- Link between shoulder and elbow of a 12 kg robot; 1,500 a year.
- Datum: shoulder axis at x = z = 0, elbow axis at z = 614; y = 0 is the robot's middle plane, and the arm lies on the −y side.
- Shoulder reducer: output face y = −132, 140 mm carrier, twelve M10 on 112. Peak 1,800 N m.
- Elbow reducer: output face y = −97, 94 mm carrier, ten M8 on 72. Peak 610 N m.
- Both reducers are greased from their motors' side; the old grease comes out on the arm's side.
- Shoulder stops strike at x = ±80, y = −145, z = 115, on 40 × 30 mm, with 16 kN.
- Elbow stops push with 21 kN: at x = 27, y = −85, 98 mm below the elbow axis; and at x = 54, y = −111.5, 110 mm below.
- A cable runs up the outer side in two clamps at z = 226 and 346 (two M5 each, 40 apart), under a guard on four M5 at x = ±22, z = 252 and 320.
- An earth lead is screwed to the outer side with an M4 at x = 20, z = 286.
- Light weight matters: the shoulder lifts it.

A hollow A356 sand casting gives stiffness for little weight and brings hubs, stops and cable pad in one piece. It is cast on its side round cores and milled from both sides.

Each hub is a web, 18 mm thick at the shoulder and 17 at the elbow, with a register for the carrier. The screws go in from the open outer side. A threaded port through each web's centre lets grease out.

Between the hubs runs a closed oval tube with 9 mm walls, about 86 mm wide at its waist. Even with the full 1,800 N m there, bending is about 1,800,000 / 47,500 = 38 MPa. The core is rounder than the outside, so the corners are thicker and feed the cable pad with metal from the hubs. Two windows in the outer face carry the core; they lie near the neutral axis, where they cost little strength.

The elbow's stop lug stands on the arm's inner side and thickens from 6 mm at its tip toward its root, so the 21 kN doesn't bend a thin fin. Flats on both flanks meet the shoulder's stops squarely.

The part in FreeCAD (millimetres):

```python
"""Lower arm."""

import math

import FreeCAD as App
import Part
from FreeCAD import Vector

ARM_LENGTH = 614
LARGE_PAD = (40, 30, 12)
DEEP_PAD = (40, 20, 25)
CENTRE = (0, 0)
ARM_TOP = (0, ARM_LENGTH)
METRIC = {4: (0.7, 3.3, 4.5), 5: (0.8, 4.2, 5.5), 8: (1.25, 6.8, 9), 10: (1.5, 8.5, 11)}  # pitch, core, clear
STOCK = 3  # left on cast faces that are machined
POINT = math.tan(math.radians(20))  # a 140 degree drill point
PAD_CORNER = 10
GREASE_THREAD = 7


def polar(r, angle, at=CENTRE):
    return at[0] + r * math.cos(math.radians(angle)), at[1] + r * math.sin(math.radians(angle))


def ring(count, circle, start=0, at=CENTRE):
    return [polar(circle / 2, start + 360 * k / count, at) for k in range(count)]


def grid(xs, ys):
    return [(x, y) for x in xs for y in ys]


RV_L = (140, 12, 112, 10)  # carrier, out_screws, out_circle, out_m
RV_U = (94, 10, 72, 8)
CLAMP_SCREWS = 40


def clamp_holes(at, heading):
    return ring(2, CLAMP_SCREWS, heading + 90, at)


L_OUTPUT = -132
STRIKER = (80, -145, 115)  # the middle of the flat on each flank of the lower arm
U_OUTPUT = -97


class Hub:
    def __init__(self, at, r, inner, output, web, outer, rv):
        self.at, self.r = at, r
        self.inner, self.output, self.web, self.outer = inner, output, web, outer
        self.carrier, self.out_screws, self.out_circle, self.out_m = rv


HUBS = [Hub(CENTRE, 102, -122, L_OUTPUT, -150, -164, RV_L), Hub(ARM_TOP, 74, -89, U_OUTPUT, -114, -125, RV_U)]
ARM = [(0, 126, 156, 92), (60, 125, 172, 86), (120, 125, 190, 68), (190, 128, 202, 50), (275, 132, 204, 44),
       (360, 130, 202, 43), (450, 116, 186, 45), (530, 96, 150, 54), (ARM_LENGTH, 93, 118, 64)]  # z, inner, outer, half width
ARM_WALL, ARM_ROOM, ARM_WINDOWS, ARM_PAD = 8, (95, 485), (150, 440), -200
ARM_CLAMPS = [(0, 226), (0, 346)]
GUARD_POSTS = grid((-22, 22), (252, 320))
LUG_FACES, LUG_SPAN, LUG_TIP_T, LUG_ROOT = {-1: 27, 1: 54}, (78, 120), 6, -128
LUG_AT = {-1: -85, 1: -111.5}
ARM_BOND = (20, 286)
HUB_RELIEF = 4.5


def arm_cuts():
    """The solids that machining takes away."""
    cuts = []
    # hub faces
    for h in HUBS:
        cuts.append(seat(h.at, 2 * h.r + 8, h.inner, h.inner + 8))
    # carrier registers
    for h in HUBS:
        cuts.append(seat(h.at, h.carrier, h.output, h.inner, 1))
    # carrier screws
    for h in HUBS:
        cuts += holes("+Y", ring(h.out_screws, h.out_circle, 0, h.at), METRIC[h.out_m][2], h.output, 22)
    # clamp face
    cuts.append(prism("Y", oblong((0, 280), (100, 210), PAD_CORNER), ARM_PAD, ARM_PAD - 7))
    # screw wells
    for h in HUBS:
        cuts.append(seat(h.at, h.carrier - 4, h.web, h.outer - 16))
    # clamps and posts
    cuts += holes("-Y", [p for at in ARM_CLAMPS for p in clamp_holes(at, 90)] + GUARD_POSTS, 5, ARM_PAD, 14, True)
    # bond screw
    cuts += holes("-Y", [ARM_BOND], 4, ARM_PAD, 8, True)
    # grease outlets
    for h in HUBS:
        cuts += holes("-Y", [h.at], 8, h.web + HUB_RELIEF, GREASE_THREAD, True, 12)
    cuts += mark("+X", (HUBS[0].inner - 8, 0), HUBS[0].r + 1)
    cuts += mark("-X", (HUBS[1].inner - 5, ARM_LENGTH), -HUBS[1].r)
    return cuts


def mark(side, at, top):
    """One of the two dots that stand side by side when an axis is at its zero"""
    return holes(side, [at], 3, top, 2)


def place(axis, u, v, level):
    """The point (u, v) of the plane across X or Y at that level."""
    return Vector(level, u, v) if axis == "X" else Vector(u, level, v)


def rounded(corners):
    """A closed wire through corners (point, radius)."""
    ps = [p for p, _ in corners]
    arcs = []
    for before, here, after, (_, r) in zip(ps[-1:] + ps, ps, ps[1:] + ps[:1], corners):
        if not r:
            arcs.append([here])
            continue
        a, b = (before - here).normalize(), (after - here).normalize()
        half, inward = a.getAngle(b) / 2, (a + b).normalize()
        arcs.append([here + a * (r / math.tan(half)), here + inward * (r / math.sin(half) - r), here + b * (r / math.tan(half))])
    edges = []
    for arc, then in zip(arcs, arcs[1:] + arcs[:1]):
        if len(arc) == 3:
            edges.append(Part.Arc(*arc).toShape())
        edges.append(Part.LineSegment(arc[-1], then[0]).toShape())
    return Part.Wire(edges)


def outline(axis, level, corners, grow=0):
    """A wire through corners (u, v, radius), grown all round by so much."""
    ps = [Vector(u, v, 0) for u, v, _ in corners]
    hand = math.copysign(1, sum(a.cross(b).z for a, b in zip(ps, ps[1:] + ps[:1])))
    grown = []
    for before, here, after, (_, _, r) in zip(ps[-1:] + ps, ps, ps[1:] + ps[:1], corners):
        a, b = (before - here).normalize(), (after - here).normalize()
        half, inward = a.getAngle(b) / 2, (a + b).normalize()
        convex = math.copysign(1, b.cross(a).z) * hand
        corner = here - inward * (convex * grow / math.sin(half))
        grown.append((place(axis, corner.x, corner.y, level), max(r + convex * grow, 1)))
    return rounded(grown)


def oblong(at, size, r):
    return [(at[0] + i * size[0] / 2, at[1] + j * size[1] / 2, r) for i, j in ((-1, -1), (1, -1), (1, 1), (-1, 1))]


def prism(axis, corners, start, end, draft=0):
    """An outline drawn along X or Y from start to end, narrowing by its draft."""
    near = outline(axis, start, corners)
    if draft:
        far = outline(axis, end, corners, -abs(end - start) * math.tan(math.radians(draft)))
        return Part.makeLoft([near, far], True, True)
    return Part.Face(near).extrude(place(axis, 0, 0, end - start))


def turned(profile, axis="Y", at=CENTRE):
    """A solid of revolution through (radius, level) or (radius, level, edge radius), about an axis parallel to X or Y."""
    wire = rounded([(place(axis, at[0] + p[0], at[1], p[1]), p[2] if len(p) > 2 else 0) for p in profile])
    return Part.Face(wire).revolve(place(axis, at[0], at[1], 0), place(axis, 0, 0, 1), 360)


def seat(at, d, floor, top, lead=0):
    """A round seat along Y; a lead-in marks a fit."""
    r, out = d / 2, math.copysign(1, top - floor)
    mouth = [(r, top - out * lead), (r + lead + 0.3, top + out * 0.3)] if lead else [(r, top + out * 0.3)]
    return turned([(0, floor), (r, floor), *mouth, (0, top + out * 0.3)], "Y", at)


def holes(side, places, d, top, depth, tap=False, passage=0):
    """Drilled or tapped holes that go in from that side."""
    axis, out = side[1], int(side[0] + "1")
    drill, deep = d, depth
    steps = [(0, -0.5), (d / 2, -0.5), (d / 2, depth)]
    if tap:
        pitch, drill, _ = METRIC[d]
        deep = passage or depth + 2 * pitch
        steps += [(drill / 2, depth), (drill / 2, deep)]
    steps.append((0, deep + POINT * drill / 2))
    return [turned([(r, top - out * down) for r, down in steps], axis, at) for at in places]


def spline(points, start, end):
    """A cubic spline through evenly timed points, with the given speeds at its ends."""
    inner = list(points)
    for _ in range(60):
        inner[0] = (points[0] * 3 + start - inner[1]) * 0.5
        for i in range(1, len(points) - 1):
            inner[i] = (points[i] * 6 - inner[i - 1] - inner[i + 1]) * 0.25
        inner[-1] = (points[-1] * 3 - end - inner[-2]) * 0.5
    poles = [points[0], points[0] + start * (1 / 3), *inner[1:-1], points[-1] - end * (1 / 3), points[-1]]
    curve = Part.BSplineCurve()
    curve.buildFromPolesMultsKnots(poles, [4] + [1] * (len(points) - 2) + [4], [float(k) for k in range(len(points))], False, 3)
    return curve.toShape()


def section(z, inner, outer, half, n, draft):
    """A full oval across Z, drafted to both sides of its middle: n is 2 for an ellipse, 6 nearly square."""
    y, deep, edges = (inner + outer) / 2, (outer - inner) / 2, []
    for high in (half, -half):
        lean = math.tan(math.radians(draft)) * abs(high)
        turns = [k * math.pi / 400 for k in range(401)]
        rise = [abs(math.sin(t)) ** (2 / n) if 0 < k < 400 else 0 for k, t in enumerate(turns)]
        fine = [Vector(high * r, -y - (deep - lean * r) * math.copysign(abs(math.cos(t)) ** (2 / n), math.cos(t)), z)
                for t, r in zip(turns, rise)]
        run = [0]
        for a, b in zip(fine, fine[1:]):
            run.append(run[-1] + (b - a).Length)
        points, i = [fine[0]], 0
        for k in range(1, 12):
            s = run[-1] * k / 12
            while run[i + 1] <= s:
                i += 1
            points.append(fine[i] + (fine[i + 1] - fine[i]) * ((s - run[i]) / (run[i + 1] - run[i])))
        points.append(fine[-1])
        ways = [Vector(way * high, lean, 0).normalize() * (run[-1] / 12) for way in (1, -1)]
        edges.append(spline(points, *ways))
    return Part.Wire(edges)


def even(rows, count=20):
    """Rows at even steps, on curves that pass through the given ones and never overshoot them."""
    steps = [b[0] - a[0] for a, b in zip(rows, rows[1:])]
    rates = [[(v - u) / h for u, v in zip(a, b)] for a, b, h in zip(rows, rows[1:], steps)]
    slopes = [rates[0], *([2 * p * q / (p + q) if p * q > 0 else 0 for p, q in zip(a, b)] for a, b in zip(rates, rates[1:])), rates[-1]]
    for i in range(count):
        s, k = i * sum(steps) / (count - 1), 0
        while k < len(steps) - 1 and s > steps[k]:
            s, k = s - steps[k], k + 1
        t, h = s / steps[k], steps[k]
        yield [(1 + 2 * t) * (1 - t) ** 2 * a + t * (1 - t) ** 2 * h * p + t * t * (3 - 2 * t) * b + t * t * (t - 1) * h * q
               for a, b, p, q in zip(rows[k], rows[k + 1], slopes[k], slopes[k + 1])]


def flowing(rows, n, wall=0, span=(-math.inf, math.inf), draft=2):
    """A smooth solid through rows (z, inner, outer, half width); with a wall, the room inside it over that span."""
    wires = [section(z, inner + wall, outer - wall, half - wall, n, draft)
             for z, inner, outer, half in even(rows) if span[0] <= z <= span[1]]
    return Part.makeLoft(wires, True, False, False, 8)


ARM_SQUARENESS = 4.5
ARM_CORE_SQUARENESS = 3  # rounder than the skin: the thick corners feed the clamp pad from the hubs
LUG_DRAFT = math.tan(math.radians(1.5))
ARM_LUG = {way: [(y, ARM_LENGTH - reach, 2) for y, turn in ((at + DEEP_PAD[1] / 2, 1), (LUG_ROOT, -1))
                 for reach in (LUG_SPAN[0], LUG_SPAN[1] + (LUG_AT[-1] + DEEP_PAD[1] / 2 - y) / 2)[::turn]] for way, at in LUG_AT.items()}


def arm_lug():
    """The lug beside the upper hub, each of its flat sides in one piece."""
    lug = Part.makeLoft([outline("X", x, ARM_LUG[way], (LUG_FACES[-1] - x) * LUG_DRAFT)
                         for x, way in ((LUG_FACES[-1], -1), (LUG_FACES[-1] + LUG_TIP_T, -1), (LUG_FACES[1], 1))], True, True)
    shell = Part.makeShell([Part.Face(f.OuterWire) if f.Surface.isPlanar() else f for f in lug.Faces])
    shell.sewShape()
    return Part.Solid(shell).removeSplitter()


def arm_skin():
    parts = []
    for h, seam in zip(HUBS, (-75, 105)):  # the seams lie inside the arm
        well = h.carrier / 2 - 8
        hub = turned([(0, h.inner + 6), (well, h.inner + 6), (h.r, h.inner + 1.5), (h.r, h.outer + 2, 12), (well, h.outer - 3),
                      (0, h.outer - 3)], "Y", h.at)
        parts.append(hub.rotated(place("Y", h.at[0], h.at[1], 0), Vector(0, 1, 0), seam))
    parts.append(arm_lug())
    for way in (1, -1):  # strikers, and pads for the home position marks
        parts.append(prism("X", oblong((STRIKER[1] - 3, STRIKER[2] - 3), (LARGE_PAD[1] + 12, LARGE_PAD[0] + 12), 6), 0, way * STRIKER[0], 1.5))
        parts.append(prism("X", oblong((HUBS[0].inner - 15, 0), (24, 30), 4), way * (HUBS[0].r - 5), way * (HUBS[0].r + 1), 5))
    skin = flowing(ARM, ARM_SQUARENESS)
    for part in parts:
        skin = skin.fuse(part)
    return skin.removeSplitter()


def arm_core():
    core = flowing(ARM, ARM_CORE_SQUARENESS, ARM_WALL + 1, ARM_ROOM)
    core = core.cut(prism("Y", oblong((0, 286), (110, 160), 6), ARM_PAD - 10, ARM_PAD + 12))
    for z in ARM_WINDOWS:
        core = core.fuse(prism("Y", oblong((0, z), (38, 66), 18.5), -150, -250))
    return core.removeSplitter()


def hub_cores():
    """The recess on each side of each hub."""
    cores = []
    for h in HUBS:
        r = h.carrier / 2 - 5
        for way, floor, mouth in ((1, h.output, h.inner + 22), (-1, h.web, h.outer - 32)):
            cores.append(turned([(0, floor - way * HUB_RELIEF), (12, floor - way * HUB_RELIEF), (20, floor + way * STOCK),
                                 (r, floor + way * STOCK, 2), (r, mouth), (0, mouth + way * r / 4)], "Y", h.at))
    return cores


result = arm_skin()
for tool in [arm_core(), *hub_cores(), *arm_cuts()]:
    result = result.cut(tool)
Part.show(result)
```
